A toy backhoe loader needs a floor that carries its cab and covers the rear wheels. Coordinates in mm: x across, y back and z up, from the ground midway between the axles.

- Chassis top: z 24.5, x ±7, 1.3 thick, with 2.8 holes at (0, 12) and (0, 27.2). Tank tops: z 22, x 13 to 17.5, y −7.5 to 8.
- Rear tyres: radius 14 about y 23.5, z 14; x 15.6 to 25.4.
- Cab shell: stands at z 26, and at z 34.5 over the wheels; plan corners (±14.8, 0.2), (±17.2, 20.5), (±12.7, 35.5). Its 5 × 1.1 tabs point down at (±15.2, 23.7), along its sides.
- Seat unit: at z 26, x ±11.1, y 2.7 to 34.5; 2.6 posts at (−9.3, 10) and (9.3, 28).
- Ram tails move at x 8.2 to 12.2, up to z 26 and back to y 4.
- 50 N down from the cab.
- 60,000 a year.

Floor, wheel humps and mudguards form one surface, so I make them as one ABS moulding in its final colour. It is hollow from below, with walls of about 1.3 mm, thinning to 1.0 mm in the flares, and parts along its underside.

The humps rise to z 34.5 to meet the cab shell, then flare out to lips at x ±23. At the lip, 1.6 mm stays free over the top of the tyre. Between the humps lies a well, 23 mm wide at the top, whose floor at z 26 takes the seat unit. That floor is 1.5 mm thick and rests straight on the chassis. At the front, the outer walls stand on the tank tops.

Two 2.6 mm posts under the floor go through the chassis' holes and are heat-staked below. The program draws them staked; they are moulded straight and 3 mm long, as the 4.2 mm heads would neither leave the mould nor pass the holes. The shell's tabs get slots of 5.2 × 1.3 mm, and the seat unit's posts 2.8 mm holes.

At the front the floor is cut away to x ±12.7 and y 5.2, so that the ram tails swing free. The seat unit's plate covers the rear part of that opening.

The part in CadQuery (millimetres):

```python
"""Cab floor."""

import cadquery as cq

WALL, DRAFT = 1.3, 1
POST_D = 2.6
PLAY = 0.2
DECK = 22
CHASSIS_TOP = 24.5
FLOOR_POSTS = (12, 27.2)
FLOOR = 26
ARCH_TOP = 34.5
PLINTH = [(16, -1), (17.2, 12), (-17.2, 12), (-16, -1)]
ARCH, ARCH_X = [(5.5, DECK), (11.5, ARCH_TOP, 11), (37.5, ARCH_TOP), (37.8, DECK)], 17.5
ARCH_LIP, ARCH_LIP_X = [(4.5, DECK), (10.5, 31.5, 11), (36.5, 30.3), (36.8, DECK)], 23
WELL_X = 11.5
WELL_BACK = 36
RAM_ROOM = 5.2
TAB_W = 5
TAB_T = 1.1
INTERIOR_POSTS = ((-9.3, 10), (9.3, 28))


def outline(corners):
    """A polygon whose corners are (u, v) or, if rounded, (u, v, radius)."""
    sketch = cq.Sketch().polygon([corner[:2] for corner in corners + corners[:1]])
    for u, v, *radius in corners:
        if radius:
            sketch.vertices(cq.selectors.NearestToPointSelector((u, v))).fillet(*radius).reset()
    return sketch


def column(at, d, z0, z1):
    """A cylinder along z, d across."""
    return cq.Workplane(origin=(*at, z0)).circle(d / 2).extrude(z1 - z0)


def stud(at, d, top, grip):
    """A stud that hangs from top through the grip, with its staked head."""
    head, spread = d / 4, 1.6
    return column(at, d, top - grip, top).union(column(at, d * spread, top - grip - head, top - grip))


def arch():
    """The solid hump over the rear wheels, which flares out to their mudguards."""
    flare = (
        cq.Workplane("YZ")
        .workplane(offset=ARCH_X)
        .placeSketch(
            outline(ARCH),
            outline(ARCH_LIP).moved(cq.Location(cq.Vector(0, 0, ARCH_LIP_X - ARCH_X))),
        )
        .loft(ruled=True)
    )
    return (
        cq.Workplane("YZ")
        .placeSketch(outline(ARCH))
        .extrude(ARCH_X)
        .union(flare)
        .mirror("YZ", union=True)
    )


def floor_room():  # the hollow underside
    x = WELL_X + WALL
    height = CHASSIS_TOP - (DECK - WALL)
    middle = (
        cq.Workplane("XZ")
        .polyline([(x - 0.4, 0), (x + 0.2, 40), (-x - 0.2, 40), (-x + 0.4, 0)])
        .close()
        .extrude(70, both=True)
    )
    passage = (
        cq.Workplane(origin=(0, 22.5, DECK - WALL))
        .rect(2 * (x + 0.2), 55)
        .extrude(height, taper=DRAFT)
    )
    under_plinth = (
        cq.Workplane(origin=(0, 0, DECK - WALL))
        .polyline(PLINTH)
        .close()
        .offset2D(-WALL)
        .extrude(height, taper=DRAFT)
    )
    return arch().translate((0, 1, -WALL)).cut(middle).union(passage).union(under_plinth)


floor = (
    cq.Workplane(origin=(0, 0, DECK))
    .polyline(PLINTH)
    .close()
    .extrude(FLOOR - DECK, taper=DRAFT)
    .union(arch())
)

# The well narrows from the top of the arch down to the floor
well = (
    cq.Workplane()
    .placeSketch(outline([(WELL_X, -5), (WELL_X, WELL_BACK, 1), (-WELL_X, WELL_BACK, 1), (-WELL_X, -5)]))
    .extrude(ARCH_TOP - FLOOR, taper=DRAFT)
    .mirror("XY")
    .translate((0, 0, ARCH_TOP))
)
floor = floor.cut(well).cut(floor_room())

# Room for the lift rods' tails, slots for the glazing's tabs, holes for the interior's posts, and posts for the chassis
x = WELL_X + WALL - 0.1
floor = floor.cut(
    cq.Workplane(origin=(0, (RAM_ROOM - 5) / 2, DECK)).rect(2 * x, RAM_ROOM + 5).extrude(FLOOR - DECK)
)
for s in (-1, 1):
    slot = (
        cq.Workplane()
        .box(TAB_W + PLAY, TAB_T + PLAY, 2 * WALL)
        .rotate((0, 0, 0), (0, 0, 1), -s * 73.3)
        .translate((s * 15.2, 23.7, ARCH_TOP - WALL))
    )
    floor = floor.cut(slot)
for at in INTERIOR_POSTS:
    floor = floor.cut(column(at, POST_D + PLAY, DECK, FLOOR))
for y in FLOOR_POSTS:
    floor = floor.union(stud((0, y), POST_D, CHASSIS_TOP, WALL))

result = floor
```
